Service staff climb a fixed ladder to a platform 3,600 mm above the floor, and this is one of its two uprights. Heights are from the floor: it stands on a 6 mm foot plate and carries 26.9 mm rungs every 267 mm from 207 to 3,411 mm, plus one at 3,587 mm. Stays hold it to the machine at 2,790 and 3,530 mm. The top safety hoop, 30 mm high, and a 30 mm grab rail are both centred at 4,520 mm. Allow for 1,500 N on one upright. We need 120 a year, used indoors.

Each upright is a slender column that must also offer flat faces for rungs, stays and hoops. S235 square tube, 30 × 30 × 2 mm, does both. It is sawn, welded into the ladder and painted, with no holes to mark out or drill.

The length is 4,699 mm, from the top of the foot plate to 4,705 mm. That is 1,101 mm above the deck's surface at 3,604 mm, and someone stepping off needs a handhold to at least 1,100 mm, the guard-rail height in ISO 14122-3. An upright that ended at 4,535 mm, level with the upper edge of the top hoop and grab rail where the brief puts them, would reach only 931 mm. The designers of the safety cage and the grab rail are therefore asked to raise both by 170 mm. That centres the top hoop and grab rail at 4,690 mm, so nothing sticks up past the handhold. The platform's railing, which ends at 4,570 mm, is asked to rise by 135 mm to the same height. Until these are raised, only the uprights reach the height needed.

The long free span is the 2,790 mm below the first stay. With I = 27,200 mm⁴ and pinned ends, it buckles at π² × 210,000 × 27,200 / 2,790² = 7.2 kN, nearly five times the climber's 1,500 N. The 30 mm face is just wider than a 26.9 mm rung; at the tube's rounded corners the weld bridges a gap of under 1 mm.

CAD program (CadQuery, mm):

```python
"""Ladder stile."""

import cadquery as cq

STILE = 30
STILE_TUBE = (STILE, STILE, 2)
LADDER_TOP = 4705  # a handhold to 1101 above the deck
LADDER_FOOT = (70, 70, 6)


def box_tube(section, long):
    """Hollow section along z, long on its axis."""
    wide, high, wall = section
    bore = (
        cq.Workplane("XY")
        .rect(wide - 2 * wall, high - 2 * wall)
        .extrude(long)
        .edges("|Z")
        .fillet(wall)
    )
    return (
        cq.Workplane("XY")
        .rect(wide, high)
        .extrude(long)
        .edges("|Z")
        .fillet(2 * wall)
        .cut(bore)
    )


def make_ladder_stile():
    return box_tube(STILE_TUBE, LADDER_TOP - LADDER_FOOT[2])


result = make_ladder_stile()
```
